What a bare hand holds when a hot casserole is carried to the table in its holder.

- Datum: the screw's axis, at mid-length.
- Two metal arms, inner faces 80.2 mm apart, hold it. Each ends in an eye 9.5 mm across with a 4.3 mm hole.
- An M4 screw passes through both eyes and this part, and clamps them together.
- The dish's collar, at up to 200 °C, comes within 16.5 mm of the axis on one side when the dish is centred.
- Load: 50 N in any direction.
- Washed by hand; the style is that of old table silver.
- 40,000 a year, two to a holder.

Heat rules out metal, so this is maple, turned from dowel with the grain lengthwise and painted black against water.

It is 80 mm long, which leaves 0.2 mm between the arms for the paint. The flat ends are 13 mm across, so each eye bears fully on wood. The 4.3 mm bore clears the screw. At 80 mm it is deep for its diameter, so it is drilled from both ends to meet in the middle.

The belly swells to 21 mm to fill the palm. That leaves only 6 mm to the hot collar, so the hand has to hold from the far side; a fatter belly would make this worse. Toward each end come a 13 mm neck, two rings and a 19 mm ball, with coves that a round-nosed tool can enter. At the neck, 50 N at mid-length gives about 2.7 MPa, which is little for maple.

The part in FreeCAD (millimetres):

```python
"""Grip."""

import math

import FreeCAD as App
import Part
from FreeCAD import Vector

GRIP_L, NECK_R, BALL_R = 80, 6.5, 9.5
BELLY, NECK = (11.3, 0, 17), (NECK_R, 15.5, 12)
RINGS = [(NECK_R, 22, 1), (9, 24.5, 1), (7.7, 25.8, 0.5), (9.5, 27.6, 1.2), (7.8, 29.3, 0.5), (BALL_R, 31, 4)]
BALL = [(BALL_R, 37, 6), (NECK_R, GRIP_L / 2, 0)]
GRIP_BORE = 4.3


def rounded(corners):
    """A face from corners (x, y, radius)."""
    points = [Vector(x, 0, y) for x, y, r in corners]
    edges = []
    last = points[-1]  # the last corner is sharp
    for i, (x, y, r) in enumerate(corners):
        start = end = corner = points[i]
        if r:
            back = (points[i - 1] - corner).normalize()
            ahead = (points[(i + 1) % len(points)] - corner).normalize()
            half_angle = back.getAngle(ahead) / 2
            start = corner + back * (r / math.tan(half_angle))
            end = corner + ahead * (r / math.tan(half_angle))
            middle = corner + (back + ahead).normalize() * (r / math.sin(half_angle) - r)
        edges.append(Part.LineSegment(last, start).toShape())
        if r:
            edges.append(Part.Arc(start, middle, end).toShape())
        last = end
    return Part.Face(Part.Wire(edges))


def grip_section(rings=RINGS):
    """A belly, then a neck, two rings and a ball toward each end."""
    half = [NECK, *rings, *BALL, (GRIP_BORE / 2, GRIP_L / 2, 0)]
    return rounded([(r, -at, rounding) for r, at, rounding in half[::-1]] + [BELLY] + half)


grip = grip_section().revolve(Vector(0, 0, 0), Vector(0, 0, 1), 360)

result = grip
Part.show(result)
```
